In each plastic wheel of a tracked robot, two 6202 bearings (15 mm bore, 11 mm wide) sit against shoulders 27.7 mm apart, and this part passes an axle bolt's clamping force from one inner ring to the other. The axle is 15 mm, the wheel's bore is 30 mm, the inner rings are 21.4 mm across with 0.6 mm corners, and the clamped stack must measure 50 mm over the bearings. The M8 bolt is tightened to 10 N m, about 6.3 kN, and 800 are needed a year.

If the wheel's shoulders set the bearings' distance, tightening the bolt would load the balls sideways. The spacer must therefore be longer than the 27.7 mm between them. At 28 mm it meets the 50 mm stack and leaves 0.3 mm of play at the shoulders.

The outside is 20 mm, so it touches only the inner rings and stays clear of the shields. The bore is 15.2 mm, which slides over the axle, with 0.5 mm chamfers at both ends to lead it on. The end faces have 108 mm², so 6.3 kN gives 58 MPa, and 6061 aluminium is strong enough.

It is turned and parted off the bar, then the parted end is faced, because length and squareness are what count here. It sits between shielded bearings and stays bare.

The model, in CadQuery:

```python
"""Bearing spacer."""

import cadquery as cq

LEAD_IN = 0.5
WHEEL_W = 50
WHEEL_BEARING = (15, 35, 11)  # shielded, C3
SPACER_D, SPACER_BORE, SPACER_L = 20, 15.2, WHEEL_W - 2 * WHEEL_BEARING[2]
outside = SPACER_D
bore = SPACER_BORE
length = SPACER_L
lead_in = LEAD_IN

tube = cq.Workplane("XY").circle(outside / 2).circle(bore / 2).extrude(length)
if lead_in:
    tube = tube.edges("%CIRCLE").edges(cq.selectors.RadiusNthSelector(0)).chamfer(lead_in)

result = tube
```
